A cord from a finger exerciser runs under a small roller before it leaves across the tabletop. Design the support for that roller.

Datum: the top of a steel base plate, midway between two M4 threads that lie 28 mm apart, in line with the roller.

- The roller is 14 mm in diameter and 57 mm long, and needs about 0.5 mm free at each end. It turns on an M5 screw whose axis is 17 mm up.
- The 1.5 mm cord passes beneath the roller, so the space there stays open, screw heads included.
- The cord lifts the roller with up to 20 N.
- Above the roller's ends, a moving part comes down to 27 mm from its axis.
- Wiped with disinfectant.
- Quantity: 150 a year.

One strip bent into a U holds both ends of the roller and needs no joint. It is 3 mm stainless sheet, laser-cut, bent twice and deburred; it stands the disinfectant without a coat.

Inside it is 58 mm wide: the roller's 57 mm and 0.5 mm at each end. That makes 64 mm outside. The strip is 22 mm wide, and its ends are rounded about the screw holes, so nothing stands more than 11 mm above the axis. The moving part stays 16 mm away.

The 5.5 mm holes for the M5 screw lie 17 mm up. Two 4.5 mm holes in the floor take M4 button screws. Their heads end about 5 mm above the base and the roller's underside is at 10 mm, so the cord has room between them.

20 N, shared by two uprights, hardly loads the sheet.

The model, in FreeCAD:

```python
"""Guide bracket."""

import FreeCAD as App
import Part
from FreeCAD import Vector

CLEAR = {3: 3.4, 4: 4.5, 5: 5.5, 6: 6.6, 8: 9.0, 10: 11.0}
BRACKET_T = 3
GUIDE_Z = 17
GUIDE_W = 64
GUIDE_SCREWS = 14

half = 11
over = 1  # overshoot of the cutting shapes


def trough(width, z, r):
    """A block from z up past the bracket's top, its two lower long edges rounded to r."""
    depth = 2 * (half + over)
    block = Part.makeBox(width, depth, GUIDE_Z + half + over - z, Vector(-width / 2, -depth / 2, z))
    edges = [e for e in block.Edges
             if abs(e.CenterOfMass.z - z) < 1e-6 and abs(abs(e.CenterOfMass.x) - width / 2) < 1e-6]
    return block.makeFillet(r, edges)


def guide_outline():
    """The bracket seen along x: straight sides and a round top about the pivot."""
    x = -GUIDE_W / 2 - over
    low_left, low_right = Vector(x, -half, -over), Vector(x, half, -over)
    left, right = Vector(x, -half, GUIDE_Z), Vector(x, half, GUIDE_Z)
    wire = Part.Wire([
        Part.LineSegment(low_left, low_right).toShape(),
        Part.LineSegment(low_right, right).toShape(),
        Part.Arc(right, Vector(x, 0, GUIDE_Z + half), left).toShape(),
        Part.LineSegment(left, low_left).toShape(),
    ])
    return Part.Face(wire).extrude(Vector(GUIDE_W + 2 * over, 0, 0))


# Square bends: radius t inside, 2 t outside
channel = trough(GUIDE_W, 0, 2 * BRACKET_T).cut(trough(GUIDE_W - 2 * BRACKET_T, BRACKET_T, BRACKET_T))
bracket = channel.common(guide_outline())

holes = [Part.makeCylinder(CLEAR[5] / 2, GUIDE_W + 2 * over, Vector(-GUIDE_W / 2 - over, 0, GUIDE_Z), Vector(1, 0, 0))]
for x in (-GUIDE_SCREWS, GUIDE_SCREWS):
    holes.append(Part.makeCylinder(CLEAR[4] / 2, BRACKET_T + 2 * over, Vector(x, 0, -over)))

result = bracket.cut(holes).removeSplitter()
Part.show(result)
```
